Please design the top frame of an oil mist collector's cabinet. It ties the four walls together, lets the clean air out and carries the outlet grille. For service, the whole blower is lifted out through it.

The datum is the middle of the cabinet, y toward the door. The side walls' outer faces are at x ±241.5 mm and the front's at y 228.5. These three end 2.4 mm below the cabinet's top. The back's outer face is at y −228.5, and that wall ends 22 mm below the top. The cap must close this gap flush.

The blower is centred, 414 mm wide and 340 deep at its largest. The grille is a flat plate of 470 × 444 mm. Its eight M5 screws stand at x ±225 and 0, y ±212 and 0. The air still holds traces of oil. Volume is 300 a year.

Three walls are lapped and one is met edge to edge, so the cap is a shallow tray turned upside down, with 22 mm skirts. The side skirts leave 0.25 mm a side for fitting over the welded walls. The back skirt drops into the gap above the back wall and lies in its plane.

The window is 424 × 398 mm. The blower passes with 5 mm a side across and 29 mm front and back. What remains is a border about 30 mm wide, and the grille's screws stand 13 mm from the window's edge.

I choose 1.2 mm galvanised DX51D, laser cut and bent, with the corners welded shut and a powder coat. That sheet would hold only 1.2 / 0.8 = 1.5 threads of an M5 screw, so the eight holes are 6.4 mm and take clinch nuts. They also stay put while the grille is screwed on, when nobody can reach underneath.

CAD program (CadQuery, mm):

```python
"""Top cap. It laps over front and sides, and is flush with the back.

Drawn upside down: its top face is z = 0, the skirts rise from it, and the front is at -y.
"""

from math import cos, radians, sin
import cadquery as cq

T = 1.2
SIDES = (-1, 1)
WIDTH = 483
DEPTH = 457
CAP_SKIRT = 22
CAP_PLAY = 0.5
CAP_WINDOW = (424, 398)  # passes motor, wheel and cone
GRILLE_SCREWS = [(i * 225, j * 212) for i in (-1, 0, 1) for j in (-1, 0, 1) if i or j]
CLINCH_HOLE = 6.4
CORNER = 6


def flange(edge, toward, length, height, t, leg):
    """A flange that starts at the middle of a sheet's edge."""
    s, c = sin(radians(45)), cos(radians(45))
    bend = (
        cq.Workplane("XZ")
        .moveTo(0, 0)
        .threePointArc((2 * t * s, 2 * t * (1 - c)), (2 * t, 2 * t))
        .lineTo(t, 2 * t)
        .threePointArc((t * s, 2 * t - t * c), (0, t))
        .close()
        .extrude(length / 2, both=True)
    )
    wall = (
        cq.Workplane("XY")
        .box(t, leg, height - 2 * t, centered=(False, True, False))
        .translate((t, 0, 2 * t))
    )
    return bend.union(wall).rotate((0, 0, 0), (0, 0, 1), toward).translate((*edge, 0))


def tray(a, b, height, t):
    """A pan of outside sizes a x b."""
    # welds shut the corners; their beads are left off
    x, y = a - 4 * t, b - 4 * t
    p = cq.Workplane("XY").box(x, y, t, centered=(True, True, False))
    for s in SIDES:
        p = p.union(flange((s * x / 2, 0), 90 - 90 * s, y, height, t, leg=y + 2 * t - 0.4))
        p = p.union(flange((0, s * y / 2), 90 * s, x, height, t, leg=x + 2 * t - 0.4))
    return p


window = cq.Workplane("XY").rect(*CAP_WINDOW).extrude(T).edges("|Z").fillet(CORNER)
screw_holes = cq.Workplane("XY").pushPoints(GRILLE_SCREWS).circle(CLINCH_HOLE / 2).extrude(T)

result = (
    tray(WIDTH + 2 * T + CAP_PLAY, DEPTH + T, CAP_SKIRT, T)
    .translate((0, -T / 2, 0))
    .cut(window)
    .cut(screw_holes)
)
```
